Two cable harnesses pass down through the turning shoulder of a welding robot, gripped by a rubber block. This part keeps the block in its seat. Positions are from the turning axis: outward, then sideways.

- The block lies flush with the shoulder's underside, from 101 to 127 mm outward and 48 mm to either side.
- Under it come two 20 mm harnesses, 114 mm outward, centred at +20.5 and -10.5 sideways. Going down, they lean 45° toward the plus side.
- M5 threads in the underside: 103 outward, ±56 sideways.
- A fixed drum wall stands at 129 mm radius, and screw heads reach 94 mm. Stay between them.
- The harnesses are in place, with their ends fitted, before this part goes on.
- Pull on the block: 100 N downward.
- Need: 400 a year.

As the harnesses are already there, a closed ring can't be threaded on. The keeper is a flat C, open outward, that slides in round them. It is laser cut from 2 mm DC01, tumbled and zinc plated.

Its two arms hold the block's ends, by 9 mm on the plus side and 20 mm on the other. They are unequal because the harnesses slant. At the underside each one's slanted section is 28 mm long, from -25 to +35 in all, and it moves 2 mm further over the plate's thickness. The opening runs from -28 to +39, so at least 2 mm stays free.

The spine is 6 mm wide, between 96 and 102 mm outward, which clears the screw heads and the harnesses by 2 mm each. The outer corners are cut back to stay inside about 127 mm radius.

With 50 N on each arm, the 11 mm of metal beside the longer arm's screw sees about 120 MPa.

The part in FreeCAD (millimetres):

```python
"""Grommet keeper. Open outward, so that it slips in round the harnesses.

The turning axis is at x = y = 0; outward is -x, and sideways is y. The face at z = 2 lies against the shoulder's underside.
"""

import math

import FreeCAD as App
import Part
from FreeCAD import Vector

CLEAR = {3: 3.4, 4: 4.5, 5: 5.5, 6: 6.6, 8: 9, 10: 11, 12: 13.5, 16: 18}


def sketch(shape):
    ends, arcs = [], []
    for before, corner, after in zip([shape[-1], *shape], shape, [*shape[1:], shape[0]]):
        at, r = Vector(*corner[:2], 0), corner[2]
        back = (Vector(*before[:2], 0) - at).normalize()
        on = (Vector(*after[:2], 0) - at).normalize()
        half = back.getAngle(on) / 2
        start, end = at + back * (r / math.tan(half)), at + on * (r / math.tan(half))
        middle = at + (back + on).normalize() * (r / math.sin(half) - r)
        ends.append((start, end))
        arcs.append(Part.Arc(start, middle, end).toShape())
    edges = []
    for arc, (_, start), (end, _) in zip(arcs, ends, [*ends[1:], ends[0]]):
        edges += [arc, Part.LineSegment(start, end).toShape()]
    return Part.Face(Part.Wire(edges))


KEEPER_HOLES = [(-103, -56), (-103, 56)]

SHEET_T = 2

outline = [(-96, -63, 3), (-96, 63, 3), (-110, 63, 3), (-120, 39, 2), (-102, 39, 8), (-102, -28, 8), (-123, -28, 2), (-110, -63, 3)]

plate = sketch(outline).extrude(Vector(0, 0, SHEET_T))
holes = [Part.makeCylinder(CLEAR[5] / 2, SHEET_T + 2, Vector(x, y, -1)) for x, y in KEEPER_HOLES]

result = plate.cut(holes)
Part.show(result)
```
